- Closes the opening under a robot's deck through which a drive belt is changed, and carries the brake of the upright screw that passes through it.
- Datum: the screw's axis at the deck's underside; x runs to the rear.
- Opening: x -45 to 132, y ±46 mm.
- Frame tubes hang below the deck, with faces at x -48 and 139.
- Six M8 nuts, 15 mm over their corners, stand below the deck at x -18, 65 and 122, y ±61.
- M4 threads above the deck at x -37 and 94, y ±61.
- Two 8 mm dowels stand 3.6 mm below the deck at (40, -61) and (10, 61); their places scatter by 0.1 mm.
- Brake: 0.58 kg, 75 mm across, three M4 screws from below on a 66 mm circle, holds 4 Nm. The shaft is 12 mm, and the brake's 22 mm hub stays on it below the plate. With the power or the belt off, this brake alone keeps the robot's mast from running down.
- Must come off with hand tools. Splashed from below. 150 a year.

This is a lid that also has to place a brake. The dowels do the placing. One hole is 8.03 mm and locates; the other is 8.2 mm and only stops the plate from turning, so the dowels' scatter can't jam it. The brake's 4 Nm across 126 mm between dowels is just 32 N, so strength hardly matters.

I use 3.04 mm 5052 sheet, laser-cut, with the dowel holes made in a jig and a powder coat against splashes. The brake's screws come from below, so three self-clinching M4 nuts sit in the plate. The dowel holes and the nuts' threads are plugged for the coat: 0.07 mm of powder all round would close the 8.03 mm hole to 7.89.

The frame tubes leave 187 mm, and the plate is 185 long. It laps the opening by 2 mm in front and 6 mm on the other sides. Ears 16 mm wide reach out to the four screws and two dowels, and the plate stays narrow between them, 1.5 mm clear of the M8 nuts. A 26 mm hole clears the shaft and passes over the brake's hub.

With the plate's screws out nothing holds the brake, and the mast can run down on whoever changes the belt. So I put a 60 x 40 mm warning label on the underside, where the screws are loosened: lower the mast to its end stops, or hang it from a hoist, then switch the robot off and unplug it, before loosening a screw. Otherwise the motor can still start the belt under someone's fingers. The label is laminated polyester, against the splashes, and is stuck on after the powder coat. It lies from x 60 to 120, behind the brake, which ends at x 37.5.

The model, in CadQuery:

```python
"""Belt hatch."""

import math
import cadquery as cq

STRIP = 3.04
CLEAR = {3: 3.4, 4: 4.5, 5: 5.5, 6: 6.6, 8: 9, 10: 11}
CLINCH_HOLE = 5.4  # M4 self-clinching nut
DOWEL_FREE = 0.03
FOOT_DOWELS = [(40, -61), (10, 61)]
HATCH_SCREWS = [(-37, -61), (-37, 61), (94, -61), (94, 61)]
FOOT_DOWEL_HOLES = (8 + DOWEL_FREE, 8.2)  # in deck and hatch: the first dowel locates, and the second only clocks
BELT_WINDOW = (-45, 132), (-46, 46)  # the lift belt is changed from below


def make_belt_hatch():
    """Carries the screw's brake, centred by the two dowels."""
    # The warning label, 60 x 40, is stuck on the underside from x 60 to 120, y -20 to 20
    (front, rear), (_, side) = BELT_WINDOW
    front, rear, side = front - 2, rear + 6, side + 6

    tabs = (
        cq.Workplane("XY")
        .pushPoints([(x, y - math.copysign(4, y)) for x, y in HATCH_SCREWS + FOOT_DOWELS])
        .rect(16, 24)
        .extrude(-STRIP)
        .edges("|Z")
        .fillet(4)
    )
    hatch = (
        cq.Workplane("XY")
        .center((front + rear) / 2, 0)
        .rect(rear - front, 2 * side)
        .extrude(-STRIP)
        .edges("|Z")
        .fillet(2)
        .center(-(front + rear) / 2, 0)
    )
    hatch = cq.Workplane("XY").newObject([hatch.findSolid()]).union(tabs)

    hatch = hatch.pushPoints([(0, 0)]).hole(26)
    hatch = hatch.pushPoints(HATCH_SCREWS).hole(CLEAR[4])
    for d, place in zip(FOOT_DOWEL_HOLES, FOOT_DOWELS):
        hatch = hatch.pushPoints([place]).hole(d)
    return hatch.polarArray(66 / 2, 0, 360, 3).hole(CLINCH_HOLE)


result = make_belt_hatch()
```
